Near the end of each stroke of an air cylinder, this plug enters a polyurethane lip and shuts the main way out for the air, so that the piston slows down. There is one on each side of the piston, which makes 60,000 a year.

Start from the piston's face. The plug fills the 25 mm between that face and either the rod's shoulder (20 mm diameter) or a spring washer (18 mm outside). It sits on a 12.96 mm stem and is clamped with 9 kN. When the piston rests, the lip's edge is 2.5 mm from the piston's face; it measures 23.6 mm when free. Behind the lip is a pocket, 27 mm narrowing to 26 mm, that must stay open for air. Slowing should take at least the last 18 mm. The plug arrives at up to 0.8 m/s, slightly off centre, thousands of times a day.

The lip rubs on this surface at every stroke, so it must be smooth and hard, while the moving mass should stay low. I turn the plug from 6061-T6 bar and anodise it.

- At 24 mm diameter it stretches the lip by 0.2 mm a side, which seals with little friction. It leaves at least 1 mm all round in the pocket.
- The last 3 mm taper to 21.5 mm. The nose therefore enters with about 1 mm of room on each side of the lip, and spreads it gradually.
- The full diameter is 22 mm long. With the lip's edge 2.5 mm from the piston, 19.5 mm are left for slowing.
- The 13 mm bore slides on the stem, and 0.4 mm chamfers clear the corner at the rod's shoulder. On the washer's side the clamping pressure is 9,000 / 105 = 86 MPa, well within what 6061-T6 stands.

The model, in FreeCAD:

```python
"""Cushion plug."""

import FreeCAD as App
import Part
from FreeCAD import Vector

BREAK = 0.4
STEM_BORE = 13
PLUG_D, PLUG_L, PLUG_NOSE_D, PLUG_NOSE_L = 24, 25, 21.5, 3  # 19.5 mm of cushioning


def ring_section(*points):
    """Half the section of a round piece, from (radius, z) points."""
    corners = [Vector(r, 0, z) for r, z in points]
    return Part.Face(Part.makePolygon(corners + corners[:1]))


section = ring_section(
    (STEM_BORE / 2 + BREAK, 0),
    (PLUG_D / 2, 0),
    (PLUG_D / 2, PLUG_L - PLUG_NOSE_L),
    (PLUG_NOSE_D / 2, PLUG_L),
    (STEM_BORE / 2 + BREAK, PLUG_L),
    (STEM_BORE / 2, PLUG_L - BREAK),
    (STEM_BORE / 2, BREAK),
)
plug = section.revolve(Vector(0, 0, 0), Vector(0, 0, 1), 360)

result = plug
Part.show(result)
```
